Stumps and stones can pass under the front of a tracked cargo chassis's deck and hit its control panel. This bumper has to meet them first. It sits on the flat front ends of two arms of 30 mm square tube, centred 145 mm to each side of the machine's middle and 151 mm above the ground. The panel is 384 mm wide; its face is level with the arms' ends, and its controls and antenna reach 24 mm ahead of that. The tracks on both sides leave 524 mm of free width. The drives can push the machine against an obstacle with 4 kN. It is handled, rained on and muddy; 300 a year.

A straight piece of 30 × 30 × 1.5 mm tube in mild steel S235 does this with one saw setting. Its 30 mm depth puts the front face 6 mm ahead of the controls, and its height matches the arms, so the weld runs round a plain butt.

At 400 mm it covers the panel's 384 mm and leaves 62 mm to each track. The ends reach 40 mm past the arms.

The worst push is in the middle, between arms 290 mm apart. Taken as simply supported, 4,000 × 290 / 4 = 290 N m, and with a section modulus of 1,483 mm³ that is 196 MPa, below the steel's 235. A faster knock may dent it, which is acceptable in a bumper.

The ends stay open. Hands meet them, so their edges are broken by 0.3 mm inside and out with a file before painting.

The part in FreeCAD (millimetres):

```python
"""Guard bar, drawn upright with one end at z = 0. On the machine it lies across: z = 200 is the machine's middle, and the arms are centred at z = 55 and 345."""

import FreeCAD as App
import Part
from FreeCAD import Vector

EDGE_BREAK = 0.3  # open cut edges of pieces too large or thin to tumble are dressed by hand before painting
GUARD_L = 400
DECK_TUBE = (30, 30, 1.5)


def tube_radius(size):
    return size[2] + 1


def rounded_bar(width, height, radius, length):
    bar = Part.makeBox(width, height, length, Vector(-width / 2, -height / 2, 0))
    corners = [e for e in bar.Edges if abs(e.CenterOfMass.z - length / 2) < 0.01]
    return bar.makeFillet(radius, corners)


def tube(size, length):
    width, height, wall = size
    outer = rounded_bar(width, height, tube_radius(size), length)
    inner = rounded_bar(width - 2 * wall, height - 2 * wall, tube_radius(size) - wall, length)
    return outer.cut(inner)


size = DECK_TUBE
length = GUARD_L

piece = tube(size, length)
ends = [e for e in piece.Edges if e.CenterOfMass.z < 0.01 or e.CenterOfMass.z > length - 0.01]
piece = piece.makeChamfer(EDGE_BREAK, ends)

result = piece
Part.show(result)
```
